A 75 mm wide toothed belt lies along a steel beam, with a sliding clamp at each end. A fixed anchor behind each clamp lets a fitter draw the belt tight with one M6 screw; the clamp is then locked by its own screws.

Datum: the clamp's end face, on the belt's centreline and the beam's surface.

- The clamp has an M6 thread, 14 mm deep, 10 mm above the beam. The tensioning screw is 50 mm long.
- The clamp needs 14 mm free in front of the anchor.
- The beam has M6 threads, 12 mm deep, 26.5 mm behind the clamp and 25 mm to each side of the centreline.
- Pull while tensioning: 900 N.
- A moving guard passes 18 mm above the beam. Nothing may reach it.
- Dry room. Quantity: 80 a year.

The passing guard decides the height: at 16 mm the block leaves 2 mm. The two fixing screws must not add to that, so their heads sit in 6 mm deep counterbores, with 10 mm of metal below them.

The tensioning screw runs through a 6.6 mm hole 10 mm above the beam, in line with the clamp's thread. The block is 25 mm long. With the 14 mm gap, a 50 mm screw still engages 11 mm.

Two M6 screws at a modest 6 kN each hold 2 x 6000 x 0.15 = 1800 N by friction, twice the pull. They stand 25 mm to each side of the tensioning screw, so an 80 mm width leaves metal outside both counterbores. The block is milled from 6061-T6, which suits a small batch with holes in two directions.

The model, in build123d:

```python
"""Y tension block. x = 0 is its face toward the clamp, 14 mm behind the clamp's end face, and x runs away from the clamp; z = 0 is the beam's surface."""

from functools import cache
from build123d import *

UP = (0, 0, 1)
RIGHT = (1, 0, 0)
SIDES = (-1, 1)
CLEAR = {3: 3.4, 4: 4.5, 5: 5.5, 6: 6.6, 8: 9, 10: 11, 12: 13.5, 16: 17.5}
CAP_HEAD = {3: 5.5, 4: 7, 5: 8.5, 6: 10, 8: 13, 10: 16, 12: 18, 16: 24}
Y_CLAMP_T = 16
Y_PULL_L = 25
Y_PULL_H = 80
Y_PULL_PITCH = 50


def spots(way, points):
    """Places on a face that looks toward way: each has its z out of the face."""
    return [Plane(point, z_dir=way).location for point in points]


def level(z, points, way=UP):
    return spots(way, [(x, y, z) for x, y in points])


def side(x, points, way):
    return spots(way, [(x, y, z) for y, z in points])


def pair(pitch):
    return [s * pitch / 2 for s in SIDES]


def polygon(points, radius=0, plane=Plane.XY):
    """A sketch through these corners, rounded to radius."""
    turn = sum(a[0] * b[1] - a[1] * b[0] for a, b in zip(points, [*points[1:], points[0]]))
    with BuildSketch(plane) as sketch:
        Polygon(*(points if turn > 0 else points[::-1]), align=None)
        if radius:
            fillet(sketch.vertices(), radius)
    return sketch.sketch


def rectangle(x0, x1, y0, y1, radius=0, plane=Plane.XY):
    return polygon([(x0, y0), (x1, y0), (x1, y1), (x0, y1)], radius, plane)


def block(x0, x1, y0, y1, z0, z1, radius=0, mode=Mode.ADD):
    extrude(rectangle(x0, x1, y0, y1, radius, Plane.XY.offset(z0)), z1 - z0, dir=UP, mode=mode)


def turned(profile, mode=Mode.ADD):
    """A profile of (diameter, z), revolved about z."""
    revolve(polygon([(d / 2, z) for d, z in profile], plane=Plane.XZ), Axis.Z, mode=mode)


@cache
def cutter(*profile):
    with BuildPart() as tool:
        turned([(0, profile[0][1]), *profile])
    return tool.part


def cut(places, *profile):
    with Locations(*places):
        add(cutter(*profile), mode=Mode.SUBTRACT)


def bore(places, d, depth, above=0):
    """Through holes and flat-bottomed ones; above clears a face that isn't flat."""
    cut(places, (d, above), (d, -depth), (0, -depth))


def counterbore(places, d, sunk, depth):
    wide = CAP_HEAD[d] + (1 if d < 8 else 2)
    cut(places, (wide, 0), (wide, -sunk), (CLEAR[d], -sunk), (CLEAR[d], -depth), (0, -depth))


Y_PULL_SCREWS = [(Y_PULL_L / 2, y) for y in pair(Y_PULL_PITCH)]


@cache
def make_y_tension_block():
    with BuildPart() as pull:
        block(0, Y_PULL_L, -Y_PULL_H / 2, Y_PULL_H / 2, 0, Y_CLAMP_T, 3)
        counterbore(level(Y_CLAMP_T, Y_PULL_SCREWS), 6, 6, Y_CLAMP_T)
        bore(side(Y_PULL_L, [(0, 10)], RIGHT), CLEAR[6], Y_PULL_L)
    return pull.part


result = make_y_tension_block()
```
